- Joins a screw's nut to a push rod inside a robot's support leg, and keeps both from turning.
- Datum: the rod's axis, z upward from the part's lower face.
- From above comes the nut, M10 x 1 over 8 mm below an 11 mm hexagon collar. From below comes the rod, M10 x 1 over 8 mm. The two are tightened against each other.
- It slides 88 mm in an aluminium tube with inner walls at y = ±13 and x = -11.
- Beside its path: 3 mm tie rods at x = 10, y = ±10.3, and a motor whose side is at x = 9.
- At each end of travel a flat face must press a switch leaf near (-2, -9.3).
- Loads: 240 N along z, 0.14 N m about it.
- 8 a year.

Phosphor bronze, because the part rubs on aluminium at every stroke and also has to hold a fine thread. It is milled to its outline and tapped M10 x 1 right through, so nut and rod share one axis.

The 16 mm height gives the nut about 8 mm of thread. At 240 N that thread sees some 2 MPa. Jammed against each other and set in threadlocker, nut and rod do not unscrew. For them to jam, the lower mouth has a counterbore 10.5 mm wide and 3 mm deep: the nut ends 8 mm above the lower face, and the rod's thread is only 8 mm long, so in a mouth threaded to its edge the run-out could bind first. That leaves the rod 5 mm of thread, at some 3 MPa.

Across y it measures 25.4 mm, with 0.3 mm to each wall. The flats take the screw's 0.14 N m with about 10 N at the corners. Along x it runs from -10.5 to 8. That leaves 0.5 mm to the wall and to the tie rods, and 1 mm to the motor. The corners are rounded to 2 mm and stay out of the tube's corners. Both end faces are plain and press the switch leaves flat.

The model, in FreeCAD:

```python
"""Leg slider. Runs on the tube's walls. The nut is screwed into it down to its collar, and the rod is screwed up hard against the nut, both with threadlocker"""

import FreeCAD as App
import Part
from FreeCAD import Vector

ROD_D = 10
SLIDER_H = 16
Z = Vector(0, 0, 1)

SLIDER_X, SLIDER_HALF = (-10.5, 8), 12.7
SLIDER_THREAD = Part.makeCylinder(ROD_D / 2, SLIDER_H, Vector(0, 0, SLIDER_H), -Z)
SLIDER_MOUTH = Part.makeCylinder((ROD_D + 0.5) / 2, 3, Vector(0, 0, 0), Z)  # clears the run-out of the rod's thread, so that the rod reaches the nut

slider = Part.makeBox(SLIDER_X[1] - SLIDER_X[0], 2 * SLIDER_HALF, SLIDER_H, Vector(SLIDER_X[0], -SLIDER_HALF, 0))
upright = [e for e in slider.Edges if abs(e.CenterOfMass.z - SLIDER_H / 2) < 0.01]
slider = slider.makeFillet(2, upright)
slider = slider.cut(SLIDER_THREAD.fuse(SLIDER_MOUTH)).removeSplitter()

result = slider
Part.show(result)
```
